Outer half of a toy robot's left leg, seen by the child. Datum: hip axis and the joint plane; places are (back, up), depths go outward, mm.

- Inner half: 2.3 x 8 screws come from it at (-19.4, -34.6) and (21, -35.4). One 2.3 x 6 screw goes from outside into it at (-15.6, 0.5). Its hip strut, Ø8, ends 7 out on the hip axis and needs support.
- Shoe: pivots at (2, -51) on a peg Ø6 that ends 21 out, ±8°. Its top reaches 8.5 above the pivot, its toe 48 ahead of it, its heel 30 behind.
- Gearbox and motor, fixed to the shoe: 8.9 out, up to 13 below the hip.
- Link, 5 thick in all, behind the motor: keep it centred.
- Rod Ø3 at (12, -6.5), ending 5 out: keep it from sliding out.

Loads: 90 N down or 30 N sideways at the shoe's pivot. Dry rooms. 200,000 a year.

The shell has to hide a motor, hold a shoe and back up the hip. It is moulded in ABS, 1.5 mm thick, drawn outward. Shin, knee and thigh run into one another inside, which leaves the motor its room.

- Arches over toe and heel let the shoe swing 8° each way.
- The shoe's peg sits 2.3 mm deep in a 6.2 mm socket behind a round ankle boss. If this half took the whole pull, that would be 90 / (6 x 2.3) = 6.5 MPa.
- A ring of 8.3 mm bore takes the strut's last 2.4 mm, so both halves resist a sideways push.
- A stud ends 0.1 mm from the rod's end and keeps it in.
- A rib 0.3 mm beside the link guides it.
- The two shin posts have 1 mm spigots that line up the halves. Their screws come from the inner side, out of sight.
- The thigh's screw must come from outside. It sits on a small barrel in a scoop, which gives the driver room.

The model, in FreeCAD:

```python
"""Left leg outer. X points outward from the joint plane, Y back, and Z up from the floor: the hip axis lies at y = 0, z = 69."""

import math
import FreeCAD as App
import Part
from FreeCAD import Vector

LIMB_WALL = 1.5
RIB = 1.3
DRAFT, RIB_DRAFT, SKIN_DRAFT = 1, 0.6, 2
PAD = 0.8
PLAY = 0.2
PILOT_D = 1.8
PILOT_DEPTH = 9
CLEAR_D = 2.5
POST_D = 5
SPIGOT = 1
WELL_D = 5
HIP_Z = 69
ANKLE = (2, 18)  # y, z
LEG_X = 31
LINK_OFFSET = (12, -6.5)  # from hip and ankle to the pins of the link that keeps the shoe level
LINK_TOP = (LINK_OFFSET[0], HIP_Z + LINK_OFFSET[1])
STRUT_D = 8
STRUT_END = 7
ROD_D = 3
ROD_L = 72
LINK_T = 5
LINK_BOW = ((13.8, 35), (15.6, 49.3), (12.3, 56))
THIGH = ((57, -16.5, 18, 10, 2.5), (62, -17, 18.5, 10.5, 2.5), (68, -17, 18.5, 10.5, 2.4), (72.5, -14, 16, 10, 2.3), (75.5, -9.5, 11.5, 8, 2.2), (77, -5.5, 6.5, 5, 2))
KNEE = ((45.5, -19.5, 20, 11.8, 2.6), (50, -20.5, 21, 12.5, 2.6), (55, -20.5, 21, 12.5, 2.5), (59.5, -18, 19.3, 11, 2.5))
SHIN = ((6, -32.5, 28.5, 22.1, 2.7), (18, -32, 28, 22.1, 2.6), (30, -29.8, 26, 19.2, 2.3), (40, -25, 23.2, 15.2, 2.3), (48, -18.8, 19.3, 11.2, 2.5))
TOE_ARCH = ((-36, 32), (-29.5, 30.3), (-23, 26), (-18, 20.2), (-14.3, 13.7), (-10.8, 7))
HEEL_ARCH = ((9, 7), (13.5, 13), (16.5, 22), (22, 27.5), (32, 30))
SHIN_BAND = ((-36, 43), (-25, 40), (-20.5, 35.5), (-16.5, 30), (-12.5, 22.4), (-7.7, 14), (-1, 8.8))
SHIN_PAD, KNEE_PAD = ((-2, 42), (10, 42), (12, 28), (-4.8, 28)), ((-13.5, 57), (13.5, 57), (13, 47.3), (-13, 47.3))
DASHES, DASH = ((-14.5, 35.3), (-12, 31)), (5, 1.4)
ANKLE_DISC_R, ANKLE_DISC_X, ANKLE_PEG_D, ANKLE_PEG_X = 7.8, 23.2, 6, 21
HIP_SCREW, HIP_SEAT, BARREL_D, BARREL = (-15.6, 69.5), 1.3, 8, (4.4, 6.1)  # barrel: outward, inward
SHIN_SCREWS = ((-19.4, 34.4), (21, 33.6))


def step(at, distance, angle):
    return at[0] + distance * math.cos(math.radians(angle)), at[1] + distance * math.sin(math.radians(angle))


def even(rows, count):
    """Rows at even steps, on curves that pass through the given ones and never overshoot them."""
    steps = [math.hypot(b[0] - a[0], max(abs(v - u) for u, v in zip(a[1:4], b[1:4]))) for a, b in zip(rows, rows[1:])]
    rates = [[(v - u) / h for u, v in zip(a, b)] for a, b, h in zip(rows, rows[1:], steps)]
    slopes = [rates[0], *([2 * p * q / (p + q) if p * q > 0 else 0 for p, q in zip(a, b)] for a, b in zip(rates, rates[1:])), rates[-1]]
    out = []
    for i in range(count):
        s, k = i * sum(steps) / (count - 1), 0
        while k < len(steps) - 1 and s > steps[k]:
            s, k = s - steps[k], k + 1
        t, h = s / steps[k], steps[k]
        out.append([(1 + 2 * t) * (1 - t) ** 2 * a + t * (1 - t) ** 2 * h * p + t * t * (3 - 2 * t) * b + t * t * (t - 1) * h * q for a, b, p, q in zip(rows[k], rows[k + 1], slopes[k], slopes[k + 1])])
    return out


def grown(rows, grow, ends):
    """The rows of the surface that lies grow outside them; ends says how far the bottom and the top move out."""
    fine = even(rows, 60)
    low, high = rows[0][0] - ends[0], rows[-1][0] + ends[1]
    levels = sorted({low, high, *(r[0] for r in rows if low + 1.5 < r[0] < high - 1.5)})
    columns = []
    for i, way in ((1, -1), (2, 1), (3, 1)):
        line = []
        for a, r, b in zip([fine[0], *fine], fine, [*fine[1:], fine[-1]]):
            lean = math.atan2(way * (b[i] - a[i]), b[0] - a[0])
            z = r[0] - grow * math.sin(lean)
            if not line or z > line[-1][0]:
                line.append((z, r[i] + way * grow * math.cos(lean)))
        columns.append(line)
    columns.append([(r[0], r[4]) for r in fine])

    def value_at(line, z):
        k = min(max(sum(p[0] <= z for p in line), 1), len(line) - 1)
        (z0, a), (z1, b) = line[k - 1], line[k]
        return a + (b - a) * (z - z0) / (z1 - z0)

    return [(z, *(value_at(line, z) for line in columns)) for z in levels]


def arch(u0, u1, high, n, foot):
    """Points and end tangents of half a section: u0 to u1 wide at foot, rising to high with draft. n: 2 an ellipse, 3 full."""
    half, rise = (u1 - u0) / 2, high - foot
    lean = rise * math.tan(math.radians(SKIN_DRAFT))
    turns = [k * math.pi / 200 for k in range(201)]
    lifts = [math.sin(t) ** (2 / n) if 0 < k < 200 else 0 for k, t in enumerate(turns)]
    fine = [Vector((u0 + u1) / 2 + (half - lean * r) * math.copysign(abs(math.cos(t)) ** (2 / n), math.cos(t)), foot + rise * r, 0) for t, r in zip(turns, lifts)]
    run = [0]
    for a, b in zip(fine, fine[1:]):
        run.append(run[-1] + (b - a).Length)
    points = [fine[0]]
    for k in range(1, 10):
        s = run[-1] * k / 10
        i = sum(r <= s for r in run) - 1
        points.append(fine[i] + (fine[i + 1] - fine[i]) * ((s - run[i]) / (run[i + 1] - run[i])))
    points.append(fine[-1])
    return points, [Vector(-lean, way * rise, 0).normalize() * (run[-1] / 10) for way in (1, -1)]


def smooth(points, ways):
    """A cubic spline that passes the points at parameters 0, 1, 2 and so on, with the given end tangents."""
    last = len(points) - 1
    slopes = [ways[0], *((b - a) * 0.5 for a, b in zip(points, points[2:])), ways[1]]
    for _ in range(30):
        for i in range(1, last):
            slopes[i] = ((points[i + 1] - points[i - 1]) * 3 - slopes[i - 1] - slopes[i + 1]) * 0.25
    poles = [points[0], points[0] + slopes[0] * (1 / 3)]
    for i in range(1, last):
        poles.append(points[i] * 2 - points[i + 1] + (slopes[i] * 2 + slopes[i + 1]) * (1 / 3))
    poles += [points[-1] - slopes[-1] * (1 / 3), points[-1]]
    curve = Part.BSplineCurve()
    curve.buildFromPolesMultsKnots(poles, [4] + [1] * (last - 1) + [4], [float(k) for k in range(last + 1)], False, 3)
    return curve.toShape()


def half_body(rows, grow=0, ends=None, count=12):
    """Half of a smooth body, lofted up Z through rows (z, from, to, depth, n): from and to lie on the parting, depth is along the pull.
    grow moves its surface out; a body that is shrunk is a room, and reaches 1 past the parting. The flat ends have draft."""
    levels = even(grown(rows, grow, ends or (grow, grow)), count)
    sections = []
    for k, (z, *size) in enumerate(levels):
        up = Vector(1, 0, math.tan(math.radians(DRAFT)) * (1 - 2 * k / (count - 1)))
        points, ways = arch(*size, -1 if grow < 0 else 0)
        points = [Vector(0, p.x, z) + up * p.y for p in points]
        curve = smooth(points, [Vector(0, w.x, 0) + up * w.y for w in ways])
        sections.append(Part.Wire([curve, Part.makeLine(points[-1], points[0])]))
    faces = Part.makeLoft(sections, True, False, False, 8).Faces
    # the face on the parting becomes a true plane
    k = min(range(len(faces)), key=lambda i: faces[i].CenterOfMass.x)
    flat = Part.Face(faces[k].OuterWire)
    if flat.normalAt(0, 0).x > 0:
        flat.reverse()
    faces[k] = flat
    return Part.Solid(Part.Shell(faces))


def stud(at, d, low, high, draft=0):
    """A round of diameter d at low; with draft it widens toward high."""
    base, way, length = Vector(low, *at), Vector(math.copysign(1, high - low), 0, 0), abs(high - low)
    if not draft:
        return Part.makeCylinder(d / 2, length, base, way)
    return Part.makeCone(d / 2, d / 2 + length * math.tan(math.radians(draft)), length, base, way)


def prism(face, low, high):
    """The face, drawn from low to high."""
    return face.translated(Vector(low, 0, 0)).extrude(Vector(high - low, 0, 0))


def outline(points, x=0):
    return Part.makePolygon([Vector(x, *p) for p in (*points, points[0])])


def spline(points, x=0):
    curve = Part.BSplineCurve()
    curve.interpolate([Vector(x, *p) for p in points])
    return curve


def curved(curve, *corners):
    """A face bounded by a smooth curve and straight lines through the corners."""
    lines = Part.makePolygon([Vector(0, *p) for p in (curve[-1], *corners, curve[0])])
    return Part.Face(Part.Wire([spline(curve).toShape(), *lines.Edges]))


def stadium(a, b, width):
    a, b = Vector(0, *a), Vector(0, *b)
    along = (b - a).normalize() * (width / 2)
    side = Vector(1, 0, 0).cross(along)
    return Part.Face(Part.Wire([
        Part.makeLine(a + side, b + side),
        Part.Arc(b + side, b + along, b - side).toShape(),
        Part.makeLine(b - side, a - side),
        Part.Arc(a - side, a - along, a + side).toShape(),
    ]))


def pilot(at):
    """A cored hole for a tapping screw, at its size 3 in from the mouth."""
    return stud(at, PILOT_D + 10 * math.tan(math.radians(RIB_DRAFT)), -SPIGOT - 2, -SPIGOT + PILOT_DEPTH, -RIB_DRAFT)


def posts(places):
    """Screw posts; in a shallow room their pilot holes end at its wall."""
    return [stud(at, POST_D, -2, 45, RIB_DRAFT).cut(pilot(at)) for at in places]


def rib(u0, u1, v0, v1, low, high):
    by = (high - low) * math.tan(math.radians(RIB_DRAFT))
    sections = [outline(((u0 - w, v0 - w), (u1 + w, v0 - w), (u1 + w, v1 + w), (u0 - w, v1 + w)), x) for x, w in ((low, 0), (high, by))]
    return Part.makeLoft(sections, True, True)


def leg_bodies(grow=0):
    """Shin, knee and thigh. Shrunk, they run into one another and open at the bottom."""
    ends = ((2, grow), (1.5, grow), (2, grow)) if grow < 0 else (None, None, None)
    return [half_body(rows, grow, end) for rows, end in zip((SHIN, KNEE, THIGH), ends)]


def foot_fillet(curve, low, high, radius):
    """The fillet between a curve, whose foot is at parameter low, and the level line from there.
    Gives the parameter where it meets the curve, its points on curve and line, and its middle."""
    foot = curve.value(low).z
    for _ in range(50):
        at = (low + high) / 2
        point, way = curve.getD1(at)
        centre = point + Vector(1, 0, 0).cross(way).normalize() * radius
        if centre.z < foot + radius:
            low = at
        else:
            high = at
    end = Vector(centre.x, centre.y, foot)
    middle = centre + (point + end - centre * 2).normalize() * radius
    return at, point, end, middle


def leg_arches():
    """The cut-outs over toe and heel."""
    sections = []
    for height, inward, lift in ((-2, 0, 0), (26, 0.4, 0.45)):  # for draft
        toe, heel = ([(y + way * inward, z + lift) for y, z in points] for points, way in ((TOE_ARCH, 1), (HEEL_ARCH, -1)))
        front, back = spline(toe, height), spline(heel, height)
        t, t_point, t_end, t_middle = foot_fillet(front, front.LastParameter, front.FirstParameter, 2.5)
        h, h_point, h_end, h_middle = foot_fillet(back, back.FirstParameter, back.LastParameter, 2.5)
        lines = Part.makePolygon([Vector(height, *p) for p in (heel[-1], (heel[-1][0], 0), (toe[0][0], 0), toe[0])])
        sections.append(Part.Wire([
            Part.Edge(front, front.FirstParameter, t),
            Part.Arc(t_point, t_middle, t_end).toShape(),
            Part.makeLine(t_end, h_end),
            Part.Arc(h_end, h_middle, h_point).toShape(),
            Part.Edge(back, h, back.LastParameter),
            *lines.Edges,
        ]))
    return Part.makeLoft(sections, True, True)


def leg_half(outside, inside):
    band = curved(SHIN_BAND, (SHIN_BAND[-1][0] + 3, 3), (SHIN_BAND[0][0], 3))
    disc = stud(ANKLE, 2 * ANKLE_DISC_R, ANKLE_DISC_X, 17, 12)
    socket = stud(ANKLE, ANKLE_PEG_D + 3, ANKLE_PEG_X - 2.3, 25, DRAFT)
    link_guide = rib(LINK_BOW[1][0] - 4.5, 25, 53, 53 + RIB, LINK_T / 2 + 0.3, 15)
    chevron = Part.Face(outline([(ANKLE[0] + u, ANKLE[1] + v) for u, v in ((-5.3, -5), (1, 1.5), (3.2, 1), (3.2, -6.3), (2, -6.6), (2, -0.2), (1.4, -0.1), (-4.4, -5.9))]))
    rooms = leg_bodies(-LIMB_WALL)
    room = rooms[0].multiFuse(rooms[1:]).cut([socket, link_guide, *inside])
    bodies = leg_bodies()
    raised = half_body(SHIN, PAD, (-0.2, 0)).common(prism(band, -1, 30))
    half = bodies[0].multiFuse([*bodies[1:], raised, disc, *outside])
    half = half.cut(room)
    return half.cut([leg_arches(), stud(ANKLE, ANKLE_PEG_D + PLAY, 15, ANKLE_PEG_X + PLAY), prism(chevron, ANKLE_DISC_X - 0.3, 25)])


def hip_scoop(grow=0):
    """The hollow that lets a driver reach the hip screw."""
    return stud(HIP_SCREW, BARREL_D + 0.6 + 2 * grow, BARREL[0] - grow, 15, 24)


def make_left_leg_outer():
    pads = []
    for rows, points in ((SHIN, SHIN_PAD), (KNEE, KNEE_PAD)):
        block = prism(Part.Face(outline(points)), 3, 30)
        block = block.makeFillet(2, [e for e in block.Edges if e.BoundBox.XLength > 1])
        pads.append(half_body(rows, PAD).common(block))
    barrel = stud(HIP_SCREW, BARREL_D, 0, BARREL[0], -DRAFT)
    spigots = [stud(at, POST_D, -SPIGOT, 0, RIB_DRAFT) for at in SHIN_SCREWS]
    rod_stop = stud(LINK_TOP, ROD_D + 2, ROD_L / 2 - LEG_X + 0.1, 12, DRAFT)
    strut_socket = stud((0, HIP_Z), STRUT_D + 2.8, STRUT_END - 2.4, 12, DRAFT).cut(stud((0, HIP_Z), STRUT_D + 0.3, 3, 13, -RIB_DRAFT))
    dash_floor = half_body(SHIN, -0.4)
    dashes = [prism(stadium(step(at, DASH[0] / 2 - 0.7, 15), step(at, DASH[0] / 2 - 0.7, 195), DASH[1]), 8, 30).cut(dash_floor) for at in DASHES]
    outer = leg_half([*pads, barrel, *spigots], [*posts(SHIN_SCREWS), stud(HIP_SCREW, BARREL_D - 0.6, -2, 8, DRAFT), hip_scoop(RIB), rod_stop, strut_socket])
    outer = outer.cut([hip_scoop(), stud(HIP_SCREW, WELL_D + 0.2, HIP_SEAT, 6), stud(HIP_SCREW, CLEAR_D, -1, 6), *dashes])
    return outer.removeSplitter()


result = make_left_leg_outer()
Part.show(result)
```
